The battery connector of a drone sits on one of its legs, and is plugged and unplugged many times a day. This part holds it down on its seat.

- Seat: the level tops of four bosses and three ribs, within 36 x 56 mm centred on the datum. The bosses, 7.2 mm across, surround the bolts; the ribs, 2.2 mm wide, carry the connector at y = -12, 0 and 12 mm, from x = -11 to 11. M3 bolts stand square to the seat at (±14, ±23.5) mm, with x along the connector and y across it.
- Connector: 34 mm across and 16 mm high, with its four long edges rounded by 4 mm, lying on the seat. Over 26 mm of its length, from x = -13 to 13, it has this section. At both ends shoulders widen it to 37 mm.
- Unplugging pulls with up to 100 N along x. The connector must not creep or turn.
- Outdoors: sun, pesticide, hose water, knocks from the battery.

Thirty thousand are wanted a year.

Bridging the connector like a strap holds it down, and the shoulders hold it lengthwise. So the hood's bridge stands in the 26 mm between them, and is 25.7 mm long at its foot. Each shoulder overlaps its end by more than 1 mm a side, and takes the 100 N without any screw in the connector. A bridge of 26 mm would have no play there, and a hood moulded 0.1 mm too long wouldn't go down between the shoulders. With the shorter one, a shoulder stops the connector after 0.3 mm.

The cavity is 34.6 mm wide at the seat and narrows to 34 mm higher up, which centres the connector as the bolts are drawn down. It is 16 mm high, like the connector, so the roof rests on it.

The walls are about 2.8 mm thick and the roof 2.5 mm, in PA6-GF30 for stiffness and knocks. The four bolts pass through two flanges, 2.5 mm thick, one along each side. The two top edges along the connector are rounded by 4 mm, and the roof has a window of 11 x 24 mm. Everything draws one way, so the injection mould is parted under the feet and needs no slide.

The model, in build123d:

```python
"""Plug hood."""

from build123d import *

SIDE_DRAFT = 1.0  # outside walls
CLEAR = {3: 3.4, 4: 4.5, 5: 5.5, 6: 6.6}  # ISO 273 medium
HOLDER_LEN = 56
HOLDER_W = 36
HOOD_T = 2.5
HOOD_W = 26
HOOD_PLAY = 0.3  # lengthwise, between the connector's shoulders
HOLDER_BOLTS = [(sy * 14, sz * 23.5) for sy in (1, -1) for sz in (1, -1)]
PLUG = (16, 34)

with BuildPart() as hood:
    with BuildSketch():
        RectangleRounded(HOLDER_W, HOLDER_LEN, 4)
    extrude(amount=HOOD_T)
    Box(50, PLUG[1] + 2 * HOOD_T, 10, mode=Mode.SUBTRACT)
    with BuildSketch():
        Rectangle(HOOD_W - HOOD_PLAY, PLUG[1] + 2 * HOOD_T + 1.2)
    extrude(amount=PLUG[0] + HOOD_T, taper=SIDE_DRAFT)
    fillet(hood.edges().filter_by(Axis.X).group_by(Axis.Z)[-1], 4)
    with BuildSketch(Plane.YZ):
        Polygon((-PLUG[1] / 2 - 0.3, 0), (PLUG[1] / 2 + 0.3, 0), (PLUG[1] / 2, PLUG[0] - 2), (PLUG[1] / 2 - 2, PLUG[0]), (2 - PLUG[1] / 2, PLUG[0]), (-PLUG[1] / 2, PLUG[0] - 2), align=None)
    extrude(amount=HOOD_W, both=True, mode=Mode.SUBTRACT)
    with BuildSketch(Plane.XY.offset(PLUG[0])):
        RectangleRounded(11, 24, 1.5)
    extrude(amount=HOOD_T, mode=Mode.SUBTRACT)
    with Locations(*[(*p, HOOD_T) for p in HOLDER_BOLTS]):
        Hole(CLEAR[3] / 2)

result = hood.part
```
